Cooling water for the oil cooler of a moulding machine runs along the outside of the base, low down, where boots can hit it. Design this main pipe.

Its axis is horizontal, 155 mm above the floor and 36 mm in front of the base's sill. Measure along it from its outlet end. There it enters a socket weld elbow, 26.9 mm bore and 12 mm deep, that leads to a hose tail with an 8 mm bore. Two clamps for 26.9 mm pipe hold it at 275 and 410 mm. The supply comes down at 462 mm through a branch pipe, 26.9 mm outside and 21.7 mm inside, that stands on the main. The main continues to 885 mm, turns straight up and ends 110 mm above its axis in a socket weld cap, again 12 mm deep.

Water is at 3 to 5 bar. Annual need is 1,500.

Elbow, clamps and cap all take 26.9 mm pipe, so I use that size with a 2.6 mm wall, in S235 because three fittings are welded to it. Pressure needs little of that wall: 0.5 x 21.7 / (2 x 2.6) = 2 MPa. The rest serves the welds and stands up to knocks.

One piece of tube with a single bend makes the corner, which saves a fitting and two welds. The bend's radius is 55 mm on the centreline, about twice the diameter. It leaves 55 mm of straight pipe at the upright end, enough for the 12 mm cap socket.

An 18 mm hole in the top wall, 462 mm from the outlet end, lets the branch's water in. It is smaller than the branch's 21.7 mm bore, so it stays clear of the weld. At 254 mm² it is still five times the area of the 8 mm hose tail and does not throttle the flow.

CAD program (OpenSCAD, mm):

```openscad
// Water pipe.

$fn = 192;

d = 26.9;
wall = 2.6;
bend = 55;
x = [-1065, -180];
rise = 110;
tee = -603;
hole = 18;

eps = 0.01;
run = x[1] - x[0];

// A round bar along the pipe's path, lengthened by extra at both ends.
module bent_bar(d, extra = 0) {
    translate([-extra, 0, 0])
        rotate([0, 90, 0])
            cylinder(d = d, h = run - bend + extra);
    translate([run - bend, 0, bend])
        rotate([90, 0, 0])
            rotate([0, 0, -90])
                rotate_extrude(angle = 90)
                    translate([bend, 0])
                        circle(d = d);
    translate([run, 0, bend])
        cylinder(d = d, h = rise - bend + extra);
}

module bent_tube() {
    difference() {
        bent_bar(d);
        bent_bar(d - 2 * wall, eps);
    }
}

difference() {
    bent_tube();
    translate([tee - x[0], 0, 0])
        cylinder(d = hole, h = d);
}
```
